Design the screw that moves a clamping jaw on a welding fixture. Zero is the outer face of the slide's end plate, which is 25 mm thick with a 17.5 mm hole.

Inside, the jaw has an M16 thread 48 mm long, and in use this lies anywhere between 45 and 231 mm from zero. Outside, a bearing block on the plate has a recess 26 mm wide and 6.1 mm deep, then a 12.04 mm bore out to 16 mm. The handwheel has a 12 mm bore in a hub that begins 24 mm out and is 24 mm long, with a 4 mm cross hole at 34 mm. The jaw can push outward with 4.9 kN. Spatter and dust are normal. Each fixture has four; we need 400 a year.

Everything sits on one axis, so it is turned from C45 bar in one piece, 291 mm long, and blackened.

The M16 thread runs from 37 to 245 mm inside the plate. The jaw's thread is thus fully engaged at both ends of its travel. At 4.9 kN its 157 mm² stress area carries 31 MPa.

A collar 24 mm wide and 5.9 mm thick turns in the block's recess with 0.2 mm of play. It takes the thrust both ways, against the block or the plate. Outward, about 300 mm² bear on the block, at 16 MPa.

Beyond the collar a journal of 11.96 mm runs through the block and into the handwheel's hub. It ends at 46 mm, 2 mm inside the hub. The cross hole is 3.98 mm, so that a 4 mm pin grips.

The model, in CadQuery:

```python
"""Spindle. Along z, from the outer face of the slide's end."""

import math
import cadquery as cq

FRAME_R = 685
FRAME_TUBE = 90
SIDE_W = 60
SIDE_OUT = (FRAME_R + FRAME_TUBE / 2) / math.sqrt(2)
SLIDE_END = SIDE_OUT - SIDE_W
SLIDE_END_T = 25
SPINDLE_SEAT = SLIDE_END + SLIDE_END_T
SPINDLE_START = 236
SPINDLE_PIN = 34

start = SPINDLE_START - SPINDLE_SEAT

shaft = cq.Workplane("XY", origin=(0, 0, start)).circle(8).extrude(0.1 - start).faces("<Z").edges().chamfer(1.5)
collar = cq.Workplane("XY", origin=(0, 0, 0.1)).circle(12).extrude(6 - 0.1).edges("%CIRCLE").chamfer(0.5)
pin = cq.Workplane("XY", origin=(0, 0, 6)).circle(5.98).extrude(46 - 6).faces(">Z").edges().chamfer(0.5)
cross_hole = cq.Workplane("YZ", origin=(0, 0, SPINDLE_PIN)).circle(3.98 / 2).extrude(7, both=True)

spindle = shaft.union(collar).union(pin).cut(cross_hole)

result = spindle
```
